- Carries from one dial of a mechanical counter to the next: one turn below moves the dial above by a tenth. Between carries it must lock the upper dial.
- Both dials are acetal and share an axis 10.5 mm from the pinion's. Heights are from the top edge of the lower drum.
- Lower dial: drum 16.1 mm in diameter. Two carry teeth stand from 0 to 0.9 mm, with a notch between them cut 1.2 mm down into the drum's rim.
- Upper dial: 20-tooth gear, module 0.75, from 0.95 to 2.25 mm.
- Pin: 2 mm, fixed. Two of these pinions turn on it independently, the second 5.65 mm above the first, between thrust faces at −3.65 and 7.85 mm.
- Turned by hand, unlubricated, 4 to 40 °C.
- Two per instrument, 20,000 a year.

One tenth of the upper dial is two of its 20 teeth. With eight teeth, the pinion makes a quarter turn for that, and at module 0.75 the centres come to (20 + 8) × 0.75/2 = 10.5 mm.

The lock comes from two tooth lengths. Four teeth are 1.8 mm long and end 0.2 mm above the lower drum. The four between them are 2.9 mm long and reach past its edge, so two of them ride on the rim and the pinion cannot turn. Only the notch lets a long tooth through, while the carry teeth push.

The hub is 4.4 mm thick, which clears the drum by 0.25 mm. At 5.65 mm long it also spaces the next pinion, and two of them leave 0.2 mm of end play.

PA6 runs dry against acetal with less wear than acetal on itself. All teeth open to one end, so the mould needs no slides. The gate sits in a pocket 0.7 mm deep, where its stub cannot touch the thrust face.

The part in build123d (millimetres):

```python
"""Carry pinion. Z = 0 is its upper end, 2 mm above the top edge of the lower drum."""

from build123d import *

PLAY = 0.2
GATE_SUNK = 0.7  # keeps a gate's vestige under the thrust face round it
DRUM_H = 3.4
GEAR_H = 1.3
CARRY_H = 0.9
DIAL_PITCH = GEAR_H + DRUM_H + CARRY_H + 0.05
PINION_TOOTH = [(2.1, 0.42), (2.9, 0.53), (3.7, 0.17)]  # module 0.75, 8 teeth
PIN_D = 2
PINION_GATE_X = 1.65
CUT = Mode.SUBTRACT


def tooth(flank):
    """One tooth along X, from the axis out."""
    other = [(x, -y) for x, y in flank]
    with BuildSketch() as shape:
        with BuildLine():
            ThreePointArc(*other)
            Line(other[-1], flank[-1])
            ThreePointArc(*flank[::-1])
            Polyline(flank[0], (0, 0), other[0])
        make_face()
    return shape.sketch


with BuildPart() as pinion:
    with BuildSketch():
        Circle(2.2)
    extrude(amount=-DIAL_PITCH)
    for start, length in (0, 1.8), (45, 2.9):
        with BuildSketch():
            with PolarLocations(0, 4, start):
                add(tooth(PINION_TOOTH))
        extrude(amount=-length)
    Hole((PIN_D + PLAY) / 2)
    with Locations((PINION_GATE_X, 0, -DIAL_PITCH)):  # gate pocket
        Box(2, 1.4, 2 * GATE_SUNK, mode=CUT)

result = pinion.part
```
